A ring magnet, 18 × 12 × 3 mm, rides on a gripper's air piston so that switches outside the cylinder can sense it; this piece shuts the magnet in and also keeps the piston central in a hard-anodised bore of 19.975 mm. Taking the piston's front shoulder as zero, an aluminium nose of 10.03 to 10.048 mm stands 2.4 mm forward, the magnet lies between 0 and 3.1 mm back against a 19.7 mm land, and a 16 mm rubber bumper rests with its rear face 1.4 mm forward. Side load reaches about 105 N when one finger takes all the thrust, the bore is greased, and the yearly need is 2,000.

It has to slide on a hard coat and let a magnetic field through, and brass C360 does both. I turn it as a cup, with rim and hole in one chucking so that they run true to each other.

The outside is 19.9 mm, a running fit. Its length of 4.3 mm, less two chamfers, leaves 3.7 mm of bearing: 105 / (19.9 × 3.7) = 1.4 MPa. The 10 H7 hole presses on to the nose, and the 1.4 mm floor sits on the piston's shoulder and backs the bumper.

The cup is 18.2 mm wide, which gives the magnet 0.2 mm of play. It is 2.9 mm deep, so its mouth stops 0.2 mm short of the land, and the magnet has 0.1 mm of end play. The floor therefore always seats on the shoulder first, and the stop's blow doesn't pass through the brittle magnet.

The part in CadQuery (millimetres):

```python
"""Magnet holder. The cup's mouth on z = 0."""

import cadquery as cq

EDGE = 0.3  # chamfer on turned edges
BORE = 20
MAGNET_OD = 18
MAGNET_PLAY = 0.2
HOLDER_D = BORE - 0.1  # running fit
HOLDER_HOLE, HOLDER_FLANGE = 10, 1.4
HOLDER_CUP_D, HOLDER_CUP_DEPTH = MAGNET_OD + MAGNET_PLAY, 2.9  # the rim stops short of the piston's land
HOLDER_H = HOLDER_CUP_DEPTH + HOLDER_FLANGE
LAND_EDGE = 0.2


def half_section(points):
    """A closed outline of (radius, z) points, to revolve about z."""
    return cq.Workplane("XZ").polyline(points).close()


r, cup, hole = HOLDER_D / 2, HOLDER_CUP_D / 2, HOLDER_HOLE / 2
holder = half_section([
    (cup + LAND_EDGE, 0), (r - EDGE, 0), (r, EDGE), (r, HOLDER_H - EDGE), (r - EDGE, HOLDER_H), (hole, HOLDER_H),
    (hole, HOLDER_CUP_DEPTH + EDGE), (hole + EDGE, HOLDER_CUP_DEPTH), (cup, HOLDER_CUP_DEPTH), (cup, LAND_EDGE),
]).revolve(360, (0, 0, 0), (0, 1, 0))

result = holder
```
